In a gas-filled load switch, two copper knives grip a fixed contact at each of their ends. Something must press each pair together: nine per unit, 1,080 a year. We want at least 70 N on every knife at each end.

Datum: the middle of the pair. Each knife is 30 wide (x), 5 thick (y) and 210 long (z). On the contacts their inner faces are 8 apart; off them, each knife moves in by 0.5. A key, 10 in y and 8 in z, crosses the pair along x at the middle, and sticks out on both sides.

The knives sit in a rotor pocket, 32 wide in y, whose wall on the plus side stands 0.7 from their edges. The fixed contacts begin at z = ±78. The pair is put together first and then lowered into the pocket. The gas is dry SF6, and nothing can be serviced later.

Only 0.7 is free behind the knives, so the spring is 0.6 strip, bent round their edge like a clip. Its two legs close in to a waist over the middle of the knives, so that the force divides evenly between both ends, and then flare out to let the knives slip in. A slot of 10.3 × 8.3 in the back lets the key through.

It is 70 long, well short of the contacts. Before fitting, each leg is set 3 further in. By a simple beam sum that gives about 160 N a side, or 80 N at each end, still to be tested.

This set must not be put into the two bends alone. The load also bends the back, which is flat for 20.3 between them: 160 × 15.4 × 20.3² / (8 × 193,000 × 70 × 0.6³ / 12) = 0.5. A back formed flat would bow that far towards the knives and jam, as only 0.1 is to spare beside the strip. So the back must be formed with its middle 0.5 outwards, about R 100, which gives roughly half of the 3. Fitted, it is then pulled flat, as the program draws it.

Until the key is in, nothing holds the knives apart. The legs close in by 3, which brings the knives' outer faces to 6 from the middle, and the back springs out again: its middle stands 6² / (2 × 100) = 0.18 further out than where it touches the knives, more than the 0.1 to spare. So the pair must be lowered in with a spacer of 8 between the knives at each end, drawn out once the key is through.

Beside the slot the stress is 160 × 15.4 / (61.7 × 0.6² / 6) = 666 MPa. Soft stainless would stay bent, but hard-rolled 301 yields above 950 MPa, and it needs no plating in the gas.

The blank is laser cut from hard strip, then formed with bends of R 3 and the set in one go.

CAD program (CadQuery, mm):

```python
"""Contact spring. Pinches a pair of knives along their middle; the key passes through its back."""

import math
import cadquery as cq

CONTACT_T = 8
KNIFE_W = 30
KNIFE_T = 5
KNIFE_KEY = (63, 10, 8)  # through the rotor, between the knives of a pair and in a groove of each
PINCH_T = 0.6
PINCH_L = 70
PINCH_BITE = 0.2

radius, lean, flare = 5 * PINCH_T, math.radians(22), 6
waist = CONTACT_T / 2 + KNIFE_T - PINCH_BITE + PINCH_T / 2 - (radius + PINCH_T / 2) * (1 / math.cos(lean) - 1)
back = (KNIFE_W + PINCH_T) / 2 + 0.1


def face_line(shift):
    """Corners of one face of the sheet, from lip to lip, shifted outwards from its middle line."""
    level = waist + shift / math.cos(lean)
    half = [
        (-flare + shift * math.sin(lean), waist + flare * math.tan(lean) + shift * math.cos(lean)),
        (0, level),
        (back + shift, level + (back + shift) * math.tan(lean)),
    ]
    return half + [(x, -y) for x, y in half[::-1]]


def inside_fold(v):
    at_waist = abs(v.X) < 1e-4 and abs(v.Y) > waist
    at_back = abs(v.X - (back - PINCH_T / 2)) < 1e-4
    return at_waist or at_back


def outside_fold(v):
    at_waist = abs(v.X) < 1e-4 and abs(v.Y) < waist
    at_back = abs(v.X - (back + PINCH_T / 2)) < 1e-4
    return at_waist or at_back


corners = face_line(PINCH_T / 2) + face_line(-PINCH_T / 2)[::-1]
section = (
    cq.Sketch()
    .polygon(corners + corners[:1])
    .vertices()
    .filter(inside_fold)
    .fillet(radius)
    .reset()
    .vertices()
    .filter(outside_fold)
    .fillet(radius + PINCH_T)
    .reset()
)

key_hole = (
    cq.Workplane("YZ")
    .rect(KNIFE_KEY[1] + 0.3, KNIFE_KEY[2] + 0.3)
    .extrude(KNIFE_W)
    .edges("|X")
    .fillet(0.4)
)

result = (
    cq.Workplane("XY", origin=(0, 0, -PINCH_L / 2))
    .placeSketch(section)
    .extrude(PINCH_L)
    .cut(key_hole)
)
```
